Design the wheel for the running gear of a tracked robot. Two of them, clamped on one turning axle, straddle the guide teeth of a rubber belt. Take the outer face of the bearing's inner ring as datum and measure outward.

- Axle 20 mm; the inner ring is 27 mm outside. The axle's M16 thread runs from 10 to 31 mm, for a lock nut 19.6 mm high.
- The guide teeth reach 1 mm past the datum; the belt's edge lies at 47 mm.
- A rubber tyre, 8 mm thick and 140 mm outside, is moulded on.
- A cap, 66 mm outside, covers the nut with four M4 screws on a 53 mm circle.

On a crest, one pair takes 3.6 kN, and 1.2 kN sideways at the ground when turning. Mud and slurry pack into everything. The yearly need is 1,200.

A mild steel slug, turned, gives a bore, clamping faces and rim that run true to each other.

A small boss, 27 mm across and 4 mm high, touches only the bearing's inner ring. The web behind it is 7 mm thick, so the nut seats at 11 mm and its 19.6 mm end inside the thread. The same 7 mm takes the cap's M4 threads.

A plain M16 lock nut has too little to seat on here. Its bearing face is about 22.5 mm across and the bore's chamfered mouth 21 mm, which leaves a ring 0.75 mm wide, or 51 mm². A clamp of 40 kN would press on it with 780 MPa, and mild steel yields at 235, so the nut would sink in and the wheels work loose. A narrower bore at the nut would help, but the same wheel also sits at the axle's head, where the axle is 20 mm all through. The axle's designer is therefore asked for an all-metal M16 flange lock nut, no higher than 19.6 mm: its flange, about 34 mm across, brings the pressure under 100 MPa and clears the cap's screws. The web gives it a flat seat, free to 49 mm across between those screws. A plain nut must not take its place.

The rim starts 4 mm from the datum, 3 mm clear of the guide teeth, and ends at 40 mm, inside the belt's edge. It is 124 mm across and 5 mm thick. Two grooves, 6 mm wide and 2 mm deep, key the tyre against side force, and the bond need not hold it alone.

The dished outer side would fill with mud. Six 18 mm holes on a 90 mm circle, outside the cap, let it out.

CAD program (CadQuery, mm):

```python
"""Road wheel."""

from math import dist
import cadquery as cq

WHEEL_R = 70
TYRE_T = 8
WHEEL_W = 36
WHEEL_HOLE_D = 18
WEB_OUT = 11  # the flange lock nut's seat


def wheel_section(r, rim, tread=()):
    return [(10, 0, 0.8), (13.5, 0), (13.5, 4), (r, 4, 1), *tread, (r, 4 + WHEEL_W, 1), (r - rim, 4 + WHEEL_W, 1), (r - rim, WEB_OUT, 1.5), (10, WEB_OUT, 0.5)]


RIM_R = WHEEL_R - TYRE_T
TYRE_KEYS = [p for z in (12, 26) for p in ((RIM_R, z), (RIM_R - 2, z), (RIM_R - 2, z + 6), (RIM_R, z + 6))]  # two grooves key the tyre to its rim
ROAD_WHEEL = wheel_section(RIM_R, 5, TYRE_KEYS)


def chamfered(section):
    points = []
    for k, p in enumerate(section):
        if len(p) == 2:
            points.append(p)
            continue
        for q in (section[k - 1], section[(k + 1) % len(section)]):
            share = p[2] / dist(p[:2], q[:2])
            points.append((p[0] + (q[0] - p[0]) * share, p[1] + (q[1] - p[1]) * share))
    return points


def turned(section):
    """The half section of a turned piece, with its chamfers."""
    return cq.Workplane("XZ").polyline(chamfered(section)).close()


def drill(d, circle, count, start=0):
    return cq.Workplane("XY").polarArray(circle / 2, start, 360, count).circle(d / 2).extrude(4 + WHEEL_W)


result = (
    turned(ROAD_WHEEL)
    .revolve(360, (0, 0, 0), (0, 1, 0))
    .cut(drill(4, 53, 4, 45))
    .cut(drill(WHEEL_HOLE_D, 90, 6))
)
```
